This part holds a mower's front caster wheel and trails it behind a vertical swivel stem. Take the stem's axis and the ground as datums. The stem is 20 mm across where it passes through the part, and a collar on it rests on the part's top face, 170 mm up. A pad of 72 × 64 mm, 6.35 mm thick, will be welded to the underside round the stem.

The wheel is 160 mm across and 82 mm wide. It turns on an M12 bolt 80 mm above the ground and 82 mm behind the stem, and the bolt clamps a stack of bearings and spacers 88 mm long. The wheel must survive 750 N from below or from ahead. It runs in wet grass, and hands reach it for cleaning. We make 1,600 a year.

Two cheeks and a crown could be three plates and two long welds. One plate of 3.42 mm S235, laser-cut and folded to a U, leaves only the stem and the pad to weld. The cheeks stand 88 mm apart inside, so the axle bolt clamps its stack without spreading them, and the tyre has 3 mm on each side. Tumbling takes off the sharp edges.

The crown is 84 mm long, and its rear edge stays 15 mm clear of the tyre. From there the cheeks sweep back to the 12.3 mm axle holes. Each also has two 5 mm holes near the fold.

In its own plane a cheek is hardly loaded: 375 N × 82 mm on an 84 mm root gives 8 MPa. The weak place is the crown between cheek and pad. The pad cuts that lever to 14 mm, yet the load crowds to the rear edge, and a rough sum gives 215 MPa against a yield of 235. A load test comes first.

The part in build123d (millimetres):

```python
"""Fork. The stem's axis is z, x points to the rear, and z = 0 is the crown's underside, 166.58 above the ground."""

import math
from build123d import *

FORK_Z, FORK_T, FORK_GAP, FORK_R, TRAIL = 170, 3.42, 88, 10, 82
CASTER_R = 80


def outline(corners, inset=0.0):
    """A face from corners (u, v) or (u, v, radius), shrunk all round by inset."""
    points = [Vector(c[0], c[1]) for c in corners]
    hand = math.copysign(1, sum(a.cross(b).Z for a, b in zip(points, points[1:] + points[:1])))
    runs = []
    for k, corner in enumerate(corners):
        come, go = (points[k] - points[k - 1]).normalized(), (points[(k + 1) % len(points)] - points[k]).normalized()
        turn = math.atan2(come.cross(go).Z, come.dot(go))
        at = points[k] + Vector(0, 0, hand).cross(come + go) * (inset / (1 + come.dot(go)))
        radius = corner[2] - inset * math.copysign(1, turn * hand) if len(corner) > 2 and corner[2] else 0
        reach = max(radius, 0) * math.tan(abs(turn) / 2)
        runs.append((at - come * reach, come, at + go * reach))
    edges = []
    for (start, way, end), following in zip(runs, runs[1:] + runs[:1]):
        if (end - start).length > 1e-6:
            edges.append(Edge.make_tangent_arc(start, way, end))
        if (following[0] - end).length > 1e-6:
            edges.append(Edge.make_line(end, following[0]))
    face = Face(Wire(edges))
    return face if face.normal_at().Z > 0 else -face


def oblong(length, width, radius=0, x=0, y=0):
    return [(x + a * length / 2, y + b * width / 2, radius) for a, b in ((-1, -1), (1, -1), (1, 1), (-1, 1))]


def rod(d, start, way, length):
    return Solid.make_cylinder(d / 2, length, Plane(start, z_dir=way))


def holes(d, spots, z0=-1, z1=20):
    return [rod(d, (x, y, z0), (0, 0, 1), z1 - z0) for x, y, *_ in spots]


def flat(corners, thickness, *bores):
    """A cut plate on z = 0; each bore is (diameter, spots)."""
    with BuildPart() as plate:
        extrude(outline(corners), thickness)
        for d, spots in bores:
            add(holes(d, spots), mode=Mode.SUBTRACT)
    return plate.part


def leaf_place(fold, thickness):
    """Where the leaf of a fold (from, to, angle, inner radius) lies: x along the bend, y away from it."""
    start, end, angle, radius = fold
    pivot = thickness + radius if angle > 0 else -radius
    return Plane((*start, 0), x_dir=Vector(*end) - Vector(*start), z_dir=(0, 0, 1)).location * Pos(0, 0, pivot) * Rot(angle, 0, 0) * Pos(0, 0, -pivot)


def folded(fold, thickness, leaf):
    """A bend on the edge of a plate that lies to its right, and the leaf beyond it."""
    start, end, angle, radius = fold
    way = Vector(*end) - Vector(*start)
    edge = Face(Wire.make_polygon([(*start, 0), (*end, 0), (*end, thickness), (*start, thickness)]))
    bend = Solid.revolve(edge, abs(angle), Axis((*start, thickness + radius if angle > 0 else -radius), way * angle))
    return [bend, leaf_place(fold, thickness) * leaf]


FORK_HALF = FORK_GAP / 2 - FORK_R
FORK_FOLDS = [((-42, FORK_HALF), (42, FORK_HALF), -90, FORK_R), ((42, -FORK_HALF), (-42, -FORK_HALF), -90, FORK_R)]
FORK_UNDER = FORK_Z - FORK_T

drop = FORK_UNDER - FORK_R - CASTER_R
cheek = [(-42, 0), (42, 0), (46, 12, 12), (TRAIL + 44, drop - 4, 28), (TRAIL - 6, drop + 40, 28), (-42, 5, 8)]
with BuildPart() as fork:
    add(flat(oblong(84, 2 * FORK_HALF), FORK_T, (20.2, [(0, 0)])))
    for fold, s in zip(FORK_FOLDS, (1, -1)):
        leaf = flat([(42 + s * x, v, *r) for x, v, *r in cheek], FORK_T, (12.3, [(42 + s * TRAIL, drop)]), (5, [(42 + s * x, 13) for x in (-10, 34)]))
        add(folded(fold, FORK_T, leaf))

result = fork.part
```
